Upper half of a two-armed gripper's closed housing; 500 a year, amid weld spatter. Datum: shaft line x 0 (plus toward cylinder), rod y 0, joint face z 0.

Shaft bushes 26x10 at y ±36.5, 1.5 kN each, for 20 mm shafts; cranks 12 thick, reaching 27. Crank stops 10x17.8 high, backs at (20, ±53.5), M4 at z 4. Crosshead 39 wide, pin line x −24 to 21, roller pin to z 15, its 16 mm roller to z 14.4. Track plate 26x79.45x6 from x −34.45, z 7.2; M3 (38, ±6). Flag reaches (88, 39). Sensor rail 12.7 wide from x 32, plus-y side.

Arms sweep above z 17.5. Rear face x 97: gland 24x10, M5 at (±30, 13). Lower half: 6 mm dowels (91.5, −47.5), (−27, 29); M6 (85.5, ±17.5); M4 (−18.5, ±37).

Plant: top z 23.5, M6 (63±12.5, ±17.5), key 8x3 midway; sides y ±53, 55 wide, M8 x 65.5±16, 8 H7 between, z 15.

Nearly every face locates something, so at 500 a year I mill the shell from 6061-T6 plate, with its rooms open to the joint face.

The nose is 17 mm high, 0.5 mm under the arms' cheeks. The M4 heads sit in counterbores with seats at z 12.5, so they end at 16.5 and the arms pass over them. The rear block keeps the plant's 23.5 mm.

The general room is 9 mm deep. Under the hubs it is only 6.1 mm, which leaves depth for the bushes. Each bush lies behind a 0.8 mm lip bored 20.2 mm, so only 0.1 mm stays open round the shaft. The groove for the roller pin leaves 1.7 mm of skin in the nose.

One dowel has a round hole. The other has a slot 6.02 mm wide that points at the first, with 0.5 mm of float each way: the halves close if the pitch strays, yet can't turn. The stop pockets have relieved rear corners, so the stops lie flat.

The part in CadQuery (millimetres):

```python
"""Upper shell."""

import cadquery as cq
from math import atan2, cos, degrees, radians, sin, sqrt

PITCH = {3: 0.5, 4: 0.7, 5: 0.8, 6: 1.0, 8: 1.25}  # ISO metric coarse
CLEARANCE = {3: 3.4, 4: 4.5, 5: 5.5, 6: 6.6}
WASHER = {3: (3.2, 7, 0.5), 4: (4.3, 9, 0.8), 5: (5.3, 9, 0.6)}  # bore, outside, thickness: ISO 7089, and a ribbed safety washer M5
LEAD_IN, SEAM_EDGE = 0.5, 0.3
EYE_EDGE = 0.3
BUSH_PRESS = 0.03
SHAFT_Y = 36.5
OPENING = 90
CRANK = 20
LINK = 24
OVER_CENTRE = 2  # degrees that the links stand past dead centre when the piston lies on the rear cap
PIN_Y = SHAFT_Y - LINK * cos(radians(OVER_CENTRE))
CLOSED_X = CRANK + LINK * sin(radians(OVER_CENTRE))
OPEN_X = CRANK * cos(radians(OPENING)) - sqrt(LINK**2 - (SHAFT_Y - CRANK * sin(radians(OPENING)) - PIN_Y) ** 2)
STROKE = CLOSED_X - OPEN_X
EYE_R = 7
HUB_R = 14
SHAFT_BUSH = (20, 26, 10, 2, 26)  # HK2010: bore, outside, width, needle, needles
NOSE_X, BLOCK_X, HOUSING_END = -37, 27, 97
HALF_WIDTH, NOSE_HALF, BLOCK_HALF = 58.5, 17, 23.5
NOSE_CUT, NOSE_R = 31, 15
RECESS_X, RECESS_WIDTH, RECESS_Y = 65.5, 55, 53
MOUNT_PITCH_X, MOUNT_Z, MOUNT_M, MOUNT_DOWEL, MOUNT_DEPTH = 32, 15, 8, 8, 11  # mounts in the sides, two M8 and one 8 H7 in each
KEYWAY_X, KEYWAY_WIDTH, KEYWAY_DEPTH = 63, 8, 3
SIDE_PITCH_X, SIDE_Y, SIDE_M = 25, 17.5, 6  # top mount: 4 x M6
SIDE_HOLES = [(KEYWAY_X + i * SIDE_PITCH_X / 2, j * SIDE_Y) for i in (-1, 1) for j in (-1, 1)]
BLOCK_SCREWS = [(85.5, j * SIDE_Y) for j in (-1, 1)]
NOSE_SCREWS = [(-18.5, j * 37) for j in (-1, 1)]  # under the arms' cheeks
SHELL_SCREWS = [(BLOCK_SCREWS, 6, 30, 17, 11), (NOSE_SCREWS, 4, 20, 12.5, 8)]
BLOCK_DOWEL = (91.5, -47.5)
NOSE_DOWEL = (-27, 29)
DOWEL_D = 6
DOWEL_HOLE_DEPTH = 10
DOWEL_SLOT_WIDTH, DOWEL_FLOAT = DOWEL_D + 0.02, 0.5  # the upper shell's slot for the nose dowel, gauged to +0.02/0, and its room each way along it
HUB_FLOOR, HUB_PLAY, ROOM_DEPTH, ROOM_R = 6.1, 0.5, 9, 3.5
ROOM_FRONT, ROOM_REAR, CRANK_ROOM_END, CRANK_ROOM_Y, FLAG_ROOM_Y = -34.5, 92.5, 29, 45, 41
BUSH_BOSS_R, SCREW_BOSS_R, ROD_OPENING = 16, 6.5, 14
BUSH_SUNK, LIP_BORE = 0.1, 20.2  # the hub runs clear of the cup; grease shuts the gap in the lip, under the arm's cheek
REAR_WALL_X = BLOCK_SCREWS[0][0] - SCREW_BOSS_R
SLOT_X, SLOT_Y, SLOT_HALF = 32, 34.5, 6.5  # the sensor rail's slot
STOP_SCREW_Z = 4
STOP_M = 4
STOP_SINK = 8.3
STOP_WIDTH = 10
STOP_THICK = 10
STOP_PLAY, STOP_POCKET_R, STOP_SEAT = 0.05, 2.2, 8
STOP_Y = SHAFT_Y + EYE_R
STOP_BACK = STOP_Y + STOP_THICK
ROLLER_D, ROLLER_Z, ROLLER_PIN_LENGTH = 16, 6.4, 30
ROLLER_BUSH = (8, 12, 8, 1.5, 15)  # HK0808, 2.75 kN static each
PLATE_TO, PLATE_WIDTH, PLATE_Z, PLATE_THICK, PLATE_R, PLATE_PLAY = 45, 26, 7.2, 6, 5, 0.05
PLATE_FROM, PLATE_FLOOR = ROOM_FRONT + PLATE_PLAY, PLATE_Z + PLATE_THICK
TRACK_SPARE = 0.9
GROOVES = [(ROLLER_D + 0.6, ROLLER_Z + ROLLER_BUSH[2] + 0.2), (ROLLER_BUSH[0] + 1, ROLLER_PIN_LENGTH / 2 + 0.3)]
PLATE_SCREWS = [(38, j * 6) for j in (-1, 1)]
PLATE_THREAD = 5
FRONT_CAP = 24
TUBE_LENGTH = 80
REAR_CAP = 22
TUBE_X = HOUSING_END + FRONT_CAP
REAR_X = TUBE_X + TUBE_LENGTH
TIE_Y = 30
TIE_Z = 13
TIE_M = 5
TIE_LENGTH = 130
NOTCH_DEPTH = 7.5
TIE_SEAT = REAR_X + REAR_CAP - NOTCH_DEPTH + WASHER[TIE_M][2]
TIE_THREAD_DEPTH = HOUSING_END - (TIE_SEAT - TIE_LENGTH) + 1.5
GLAND_D = 24
GLAND_LENGTH = 10
REGISTER_DEPTH = GLAND_LENGTH + 0.1


def bore(body, face, places, d, depth, lead=0.0):
    """A hole down from each place on the face, with a lead-in."""
    holes = body.copyWorkplane(face).pushPoints(places)
    if lead:
        return holes.cskHole(d, d + 2 * lead, 90, depth)
    return holes.hole(d, depth)


def drill_depth(m, thread):
    return thread + 1.6 * PITCH[m]


def tapped(body, face, places, m, thread, lead=0.0):
    """A blind thread and the core hole under it."""
    body = bore(body, face, places, m, thread, lead)
    return bore(body, face, places, round(m - PITCH[m] + 0.01, 1), drill_depth(m, thread))


def facing(origin, normal):
    """A workplane on a face, its x along the housing and its z pointing out of the metal."""
    return cq.Workplane(cq.Plane(origin, (1, 0, 0), normal))


def linkage_room():
    """Room for crosshead, cranks and flag, between the bosses of the bushes and of the block's screws."""
    channel, boss_y = SHAFT_Y - BUSH_BOSS_R, SIDE_Y + SCREW_BOSS_R
    boss_x = sqrt(BUSH_BOSS_R**2 - (CRANK_ROOM_Y - SHAFT_Y) ** 2)
    room = (
        cq.Workplane("XY")
        .moveTo(ROOM_FRONT, -channel)
        .lineTo(0, -channel)
        .threePointArc((BUSH_BOSS_R, -SHAFT_Y), (boss_x, -CRANK_ROOM_Y))
        .lineTo(CRANK_ROOM_END, -CRANK_ROOM_Y)
        .lineTo(CRANK_ROOM_END, -channel)
        .lineTo(REAR_WALL_X, -channel)
        .lineTo(REAR_WALL_X, boss_y)
        .lineTo(ROOM_REAR, boss_y)
        .lineTo(ROOM_REAR, FLAG_ROOM_Y)
        .lineTo(CRANK_ROOM_END, FLAG_ROOM_Y)
        .lineTo(CRANK_ROOM_END, CRANK_ROOM_Y)
        .lineTo(boss_x, CRANK_ROOM_Y)
        .threePointArc((BUSH_BOSS_R, SHAFT_Y), (0, channel))
        .lineTo(ROOM_FRONT, channel)
        .close()
        .extrude(ROOM_DEPTH)
    )
    for x, y, r in [
        (ROOM_FRONT, -channel, 8), (boss_x, -CRANK_ROOM_Y, ROOM_R), (CRANK_ROOM_END, -CRANK_ROOM_Y, ROOM_R),
        (CRANK_ROOM_END, -channel, 5), (REAR_WALL_X, -channel, ROOM_R), (REAR_WALL_X, boss_y, 6),
        (ROOM_REAR, boss_y, ROOM_R), (ROOM_REAR, FLAG_ROOM_Y, ROOM_R), (CRANK_ROOM_END, CRANK_ROOM_Y, ROOM_R),
        (boss_x, CRANK_ROOM_Y, ROOM_R), (ROOM_FRONT, channel, 8),
    ]:
        room = room.edges("|Z").edges(cq.selectors.NearestToPointSelector((x, y, 0))).fillet(r)
    return room


def hub_rooms():
    r, end = HUB_R + HUB_PLAY, CRANK + ROOM_R
    return (
        cq.Workplane("XY")
        .moveTo(-r, EYE_R)
        .lineTo(end, EYE_R)
        .lineTo(end, CRANK_ROOM_Y)
        .lineTo(sqrt(r**2 - (CRANK_ROOM_Y - SHAFT_Y) ** 2), CRANK_ROOM_Y)
        .threePointArc((0, SHAFT_Y + r), (-r, SHAFT_Y))
        .close()
        .extrude(HUB_FLOOR)
        .edges("|Z")
        .edges("<Y or >X")
        .fillet(ROOM_R)
        .mirror("XZ", union=True)
    )


def stop_pockets():
    """They open toward the cranks. Their rear corners are relieved, so the stop lies on its whole ground back."""
    length = STOP_THICK + 2 * STOP_POCKET_R
    seat = (
        cq.Workplane("XY", origin=(CRANK, STOP_BACK - STOP_POCKET_R, 0))
        .slot2D(STOP_SEAT + 2 * STOP_POCKET_R, 2 * STOP_POCKET_R)
        .extrude(ROOM_DEPTH)
    )
    return (
        cq.Workplane("XY", origin=(CRANK, STOP_BACK - length, 0))
        .box(STOP_WIDTH + 2 * STOP_PLAY, length - STOP_POCKET_R, ROOM_DEPTH, centered=(True, False, False))
        .edges("|Z")
        .edges("<Y")
        .fillet(STOP_POCKET_R)
        .union(seat)
        .mirror("XZ", union=True)
    )


def track(width, floor):
    """The rollers' way, a little longer than the stroke."""
    return (
        cq.Workplane("XY", origin=((OPEN_X + CLOSED_X) / 2, 0, 0))
        .slot2D(STROKE + 2 * TRACK_SPARE + width, width)
        .extrude(floor)
    )


def cartridge_slot():
    far = HALF_WIDTH + 10
    return (
        cq.Workplane("XY")
        .polyline([
            (SLOT_X, SLOT_Y - 5), (ROOM_REAR - 5, SLOT_Y - 5), (ROOM_REAR - 5, SLOT_Y),
            (HOUSING_END + 10, SLOT_Y), (HOUSING_END + 10, far), (SLOT_X, far)])
        .close()
        .extrude(SLOT_HALF)
        .edges("|Z")
        .edges("<Y")
        .fillet(ROOM_R)
    )


def plate_pocket():
    return (
        cq.Workplane("XY", origin=((PLATE_FROM + PLATE_TO) / 2, 0, 0))
        .rect(PLATE_TO - PLATE_FROM + 2 * PLATE_PLAY, PLATE_WIDTH + 2 * PLATE_PLAY)
        .extrude(PLATE_FLOOR)
        .edges("|Z")
        .fillet(PLATE_R + PLATE_PLAY)
    )


def dowel_slot(grow=0.0):
    """It points at the block's dowel: the shells close however the dowels' distance strays, and can't turn on each other."""
    heading = degrees(atan2(BLOCK_DOWEL[1] - NOSE_DOWEL[1], BLOCK_DOWEL[0] - NOSE_DOWEL[0]))
    width = DOWEL_SLOT_WIDTH + 2 * grow
    return cq.Workplane("XY", origin=(*NOSE_DOWEL, 0)).slot2D(2 * DOWEL_FLOAT + width, width, heading)


# the housing's outside, standing on the parting face
shell = (
    cq.Workplane("XY")
    .polyline([
        (NOSE_X, NOSE_CUT - HALF_WIDTH), (NOSE_X + NOSE_CUT, -HALF_WIDTH), (HOUSING_END, -HALF_WIDTH),
        (HOUSING_END, HALF_WIDTH), (NOSE_X + NOSE_CUT, HALF_WIDTH), (NOSE_X, HALF_WIDTH - NOSE_CUT)])
    .close()
    .extrude(BLOCK_HALF)
    .edges("|Z")
    .edges("not >X")
    .fillet(NOSE_R)
    .faces("<Z")
    .edges()
    .chamfer(SEAM_EDGE)
)
shell = shell.cut(
    cq.Workplane("XY")
    .pushPoints([(RECESS_X, j * HALF_WIDTH) for j in (-1, 1)])
    .rect(RECESS_WIDTH, 2 * (HALF_WIDTH - RECESS_Y))
    .extrude(BLOCK_HALF)
)
shell = shell.cut(
    cq.Workplane("XY", origin=(NOSE_X, 0, NOSE_HALF))
    .box(BLOCK_X - NOSE_X, 2 * HALF_WIDTH, BLOCK_HALF, centered=(False, True, False))
)
shell = shell.cut(
    cq.Workplane("XY", origin=(KEYWAY_X, 0, BLOCK_HALF))
    .rect(KEYWAY_WIDTH, 2 * HALF_WIDTH)
    .extrude(-KEYWAY_DEPTH)
)

# rooms and tracks, open to the parting face
shell = shell.cut(linkage_room()).cut(hub_rooms()).cut(stop_pockets()).cut(cartridge_slot()).cut(plate_pocket())
for width, floor in GROOVES:
    shell = shell.cut(track(width, floor))

# bushes and plate screws
hub_floor = facing((0, 0, HUB_FLOOR), (0, 0, -1))
shafts = [(0, -SHAFT_Y), (0, SHAFT_Y)]
shell = bore(shell, hub_floor, shafts, LIP_BORE, NOSE_HALF)
shell = bore(shell, hub_floor, shafts, SHAFT_BUSH[1] - BUSH_PRESS, BUSH_SUNK + SHAFT_BUSH[2], EYE_EDGE)
shell = tapped(shell, facing((0, 0, PLATE_FLOOR), (0, 0, -1)), PLATE_SCREWS, 3, PLATE_THREAD)

# mounts, stop screws and tie rods
top = cq.Workplane("XY", origin=(0, 0, BLOCK_HALF))
shell = tapped(shell, top, SIDE_HOLES, SIDE_M, MOUNT_DEPTH, SEAM_EDGE)
for side in (-1, 1):
    out = (0, side, 0)
    recess = facing((RECESS_X, side * RECESS_Y, MOUNT_Z), out)
    shell = tapped(shell, recess, [(i * MOUNT_PITCH_X / 2, 0) for i in (-1, 1)], MOUNT_M, MOUNT_DEPTH, LEAD_IN)
    shell = bore(shell, recess, [(0, 0)], MOUNT_DOWEL, MOUNT_DEPTH, LEAD_IN)
    shell = (
        shell.copyWorkplane(facing((CRANK, side * HALF_WIDTH, STOP_SCREW_Z), out))
        .pushPoints([(0, 0)])
        .cskHole(CLEARANCE[STOP_M], STOP_SINK, 90, HALF_WIDTH - STOP_BACK + 1)
    )
rear = cq.Workplane("YZ", origin=(HOUSING_END, 0, TIE_Z))
shell = tapped(shell, rear, [(-TIE_Y, 0), (TIE_Y, 0)], TIE_M, TIE_THREAD_DEPTH)

# the gland's register and the rod's opening
shell = shell.cut(
    cq.Workplane("XY")
    .polyline([
        (REAR_WALL_X - 1, 0), (REAR_WALL_X - 1, ROD_OPENING / 2), (HOUSING_END - REGISTER_DEPTH, ROD_OPENING / 2),
        (HOUSING_END - REGISTER_DEPTH, GLAND_D / 2), (HOUSING_END - LEAD_IN, GLAND_D / 2),
        (HOUSING_END, GLAND_D / 2 + LEAD_IN), (HOUSING_END, 0)])
    .close()
    .revolve(360, (0, 0, 0), (1, 0, 0))
)

# dowels and the screws that hold the shells together
shell = bore(shell, facing((*BLOCK_DOWEL, 0), (0, 0, -1)), [(0, 0)], DOWEL_D, BLOCK_HALF, LEAD_IN)
shell = shell.cut(dowel_slot().extrude(DOWEL_HOLE_DEPTH))
shell = shell.cut(dowel_slot(LEAD_IN).extrude(LEAD_IN, taper=45))
for places, m, _, seat, counterbore in SHELL_SCREWS:
    shell = shell.copyWorkplane(top).pushPoints(places).cboreHole(CLEARANCE[m], counterbore, BLOCK_HALF - seat)

result = shell
```
